Inside the connector box of a turning robot arm, the 35 mm cable harness must be gripped so that its twist never reaches the sockets, and the opening through which it enters the base must be shut. From the middle of the box, in mm to the right and up, that opening is centred at (34, −12) and measures 68 × 50, with corners of radius 10; the harness passes its middle in a split grommet made for a 44 mm hole with an edge 2 mm thick. The part is carried on two M6 pillars at (4, −33) and (36, 35), presses a foam seal against the base round the opening, and must leave free an earth screw at (0, 32) with washers of 11 mm; 300 a year.

Flat work with a few holes is quickest by laser, so this is 2 mm S235 sheet, tumbled and zinc-plated.

The main field is 80 × 62 mm, centred on the opening. It overlaps the edge by 6 mm all round, which gives the foam a land to seal on. The 44 mm grommet hole leaves 9 mm of sheet at its narrowest.

The lower pillar falls within this field, but the upper one lies 16 mm above its edge. Carrying the full rectangle up to it would cover the earth screw. Instead an ear rises there, tapering from about 44 to 14 mm wide. At the screw's height its edge is 22 mm to the right of it, well clear of the washers.

Both pillar holes are 6 mm, for studs clinched into the sheet. The pillars then screw onto the plate with no loose nut behind it, where the foam lies.

The part in FreeCAD (millimetres):

```python
"""Clamp plate."""

import FreeCAD as App
import Part
from FreeCAD import Vector

PAD_MIDDLE = 98
CABLE_WAY = ((34, 86), (68, 50))  # window from the box into the base: middle, its height taken from the base's underside, and size
CLAMP_AT, CLAMP_PLATE, CLAMP_T, CLAMP_HOLE = (CABLE_WAY[0][0], CABLE_WAY[0][1] - PAD_MIDDLE), (80, 62, 14), 2, 44
PILLAR_AT = [(4, -33), (36, 35)]


def upright_edges(shape):
    return [e for e in shape.Edges if abs(e.BoundBox.ZLength - CLAMP_T) < 0.01]


width, height, corner = CLAMP_PLATE
panel = Part.makeBox(width, height, CLAMP_T, Vector(CLAMP_AT[0] - width / 2, CLAMP_AT[1] - height / 2, 0))
panel = panel.makeFillet(corner, upright_edges(panel))

x, y = PILLAR_AT[1]
points = [(x - 28, y - 26), (x + 28, y - 26), (x + 7, y + 8), (x - 7, y + 8)]
outline = Part.makePolygon([Vector(px, py, 0) for px, py in points + points[:1]])
lug = Part.Face(outline).extrude(Vector(0, 0, CLAMP_T))
lug = lug.makeFillet(6, [e for e in upright_edges(lug) if e.CenterOfMass.y > y])

plate = panel.fuse(lug).removeSplitter()
for d, places in [(CLAMP_HOLE, [CLAMP_AT]), (6, PILLAR_AT)]:
    for hole_x, hole_y in places:
        plate = plate.cut(Part.makeCylinder(d / 2, CLAMP_T + 2, Vector(hole_x, hole_y, -1)))

result = plate.removeSplitter()
Part.show(result)
```
